Please design the cable terminal for a 200 A switch. Six go into each switch: 18,000 a year.

It takes one copper conductor, 6 AWG to 250 kcmil (about 15 mm across), clamped by a standard M16 x 2 round-point screw at 31 N m. The screw enters from the front, square to the strap.

The terminal sits on a flat copper strap 3 mm thick and is held by one M6 bolt, which is the datum. It must come off from the front. The strap offers an edge 25.3 mm from the bolt, square to the cable, to stop the terminal from turning; on half of the straps this is one side of a slot 3.4 wide, on the others the strap's end, 25 wide and centred on the bolt, with its corners rounded to 2 mm.

Room: 13 mm to each side of the bolt, 45 mm above the strap, and no more than 29 mm from the bolt toward the cable, which needs the rest to bend. Copper and terminal must not corrode each other.

Everything but the holes can lie in one section, so the lug is sawn from an aluminium 6061-T6 extrusion, 25 mm at a time, then drilled and tapped in a jig. Copper would cost more and need more machining. Tin plating keeps aluminium and copper apart.

The section has a tang 6 thick for the M6 bolt, a body 21 long and 31 high, and a key of 3 x 2.5 under the mouth. On the slotted straps the key meets the edge at its end, 12.5 mm to the side of the bolt: 31 N m / 12.5 mm = 2.5 kN. On the others the rounded corner leaves 10.5 mm: 31 N m / 10.5 mm = 3.0 kN.

A groove in the underside along the key, 1 wide and 0.5 deep, clears the strap's edge. The key has only 0.2 of play to that edge, so a plain corner with a radius of 0.4 would ride on it, if it is square, and hold the lug about 0.05 mm off the strap. The groove's own radius of 0.4 starts 0.1 above the strap, so the lug lies flat even with the key hard against the edge.

The bore is 16.5, for a 15 mm conductor. Above it 8.25 mm of metal give the screw four full threads. The screw presses with about 31 / (0.2 x 0.016) = 9.7 kN. The walls beside the bore, 4.25 mm each, carry this at 54 MPa.

The part in CadQuery (millimetres):

```python
"""Lug."""

import cadquery as cq

LUG_W, LUG_L, LUG_H, LUG_TANG, LUG_TANG_T, WIRE_D, WIRE_Z, LUG_SCREW = 25, 21, 31, 15, 6, 16.5, 14.5, 16
LUG_KEY, LUG_RELIEF = (3, 2.5), (1, 0.5)
LUG_MIDDLE, LUG_END = (LUG_TANG + LUG_L) / 2, LUG_TANG / 2 + LUG_L


def lug_section():
    """The key under its mouth holds the lug against the wire screw's 31 N m."""
    y0, y1, (wide, deep) = LUG_TANG / 2, LUG_END, LUG_KEY
    return [(-y0, 0), (y1 - wide, 0), (y1 - wide, -deep), (y1, -deep), (y1, LUG_H), (y0, LUG_H), (y0, LUG_TANG_T), (-y0, LUG_TANG_T)]


lug = cq.Workplane("YZ").polyline(lug_section()).close().extrude(LUG_W / 2, both=True).edges("|X").fillet(0.4)
lug = lug.cut(cq.Workplane("XY").circle(3.3).extrude(LUG_TANG_T))

# takes 6 AWG to 250 kcmil wire
wire = cq.Workplane("XZ", origin=(0, LUG_MIDDLE, WIRE_Z)).circle(WIRE_D / 2).extrude(LUG_L / 2 + 1, both=True)
screw = cq.Workplane("XY", origin=(0, LUG_MIDDLE, WIRE_Z)).circle(LUG_SCREW / 2).extrude(LUG_H - WIRE_Z)

# groove of the section along the key, so that no radius rides on the strap's edge
relief = cq.Workplane("XY", origin=(0, LUG_END - LUG_KEY[0] - LUG_RELIEF[0] / 2, 0)).box(LUG_W + 2, LUG_RELIEF[0], 2 * LUG_RELIEF[1])
relief = relief.edges("|X and >Z").fillet(0.4)

result = lug.cut(relief).cut(wire).cut(screw)
```
